- Links a wheel's sheet-steel rim to the round boss on its axle.
- Datum: wheel axis, and the rim's flat inner face.
- Boss: 40 mm outside diameter, mild steel; it passes through the part.
- Rim: five M6 studs on a 172 mm circle stand out of the face and take the part.
- Five more M6 nuts, 10 mm across flats, hold the rim's halves together. They sit on that same face and circle, halfway between the studs.
- The rim's face is flat only out to a radius of 99 mm; then it curves up. Its opening round the boss is 52 mm across.
- Axle housing: it stands still behind the part, 76 mm across, and ends 9.5 mm from the rim's face.
- Loads: 120 N m of drive torque, and 74 N m of tilting from side forces at the tyre.
- Mud, water, stones.
- 80 a year.

A plain disc would land on the five nuts that join the rim. Five arms pass between them, so the part is a star, and each arm ends round its stud at a radius of 97 mm, just inside the rim's curve.

Tilting decides the thickness. The worst arm carries 2 x 74/(5 x 0.086) = 344 N, 50 mm from the central disc: 17 N m. An arm 22 mm wide and 8 mm thick has 235 mm³ against that bending, so 73 MPa, about a third of the yield of mild steel. The drive torque adds only 22 MPa in the arm's plane.

The centre is a disc of 72 mm, with an 8 mm radius where each arm leaves it. Its 40.3 mm bore slips over the boss for welding, which is why both are mild steel. The weld is a 4 mm fillet on the rim's side only, where it lies inside the rim's opening; on the other side it would rub on the axle housing, 1.5 mm away. The stud holes are 6.2 mm. One laser-cut outline makes the whole form; holes are drilled, and boss and star are coated together, with the stud holes and the boss's bore plugged: a coat of 0.08 mm would narrow the stud holes to 6.04 mm.

The model, in CadQuery:

```python
"""Hub star."""

import math
import cadquery as cq

WHEEL_PCD = 172
WHEEL_BOLTS = 5
STUD_HOLE = 6.2
BOSS_D = 40
STAR_T = 8
STAR_HUB_R = 36
STAR_ARM = 22


def circle_of(d, count, start=0):
    return [(d / 2 * math.cos(a), d / 2 * math.sin(a)) for a in (math.radians(start + 360 * k / count) for k in range(count))]


WHEEL_HOLES = circle_of(WHEEL_PCD, WHEEL_BOLTS)

arm = (
    cq.Workplane("XY")
    .center(WHEEL_PCD / 4, 0)
    .slot2D(WHEEL_PCD / 2 + STAR_ARM, STAR_ARM)
    .extrude(STAR_T)
)

star = cq.Workplane("XY").circle(STAR_HUB_R).extrude(STAR_T)
for k in range(WHEEL_BOLTS):
    star = star.union(arm.rotate((0, 0, 0), (0, 0, 1), 360 * k / WHEEL_BOLTS))

# Round the corners where the arms meet the hub
star = (
    star.edges("|Z")
    .filter(lambda e: math.hypot(e.Center().x, e.Center().y) < STAR_HUB_R + 1)
    .fillet(8)
)

star = (
    star.faces(">Z")
    .workplane(origin=(0, 0, 0))
    .hole(BOSS_D + 0.3)
    .pushPoints(WHEEL_HOLES)
    .hole(STUD_HOLE)
)

result = star
```
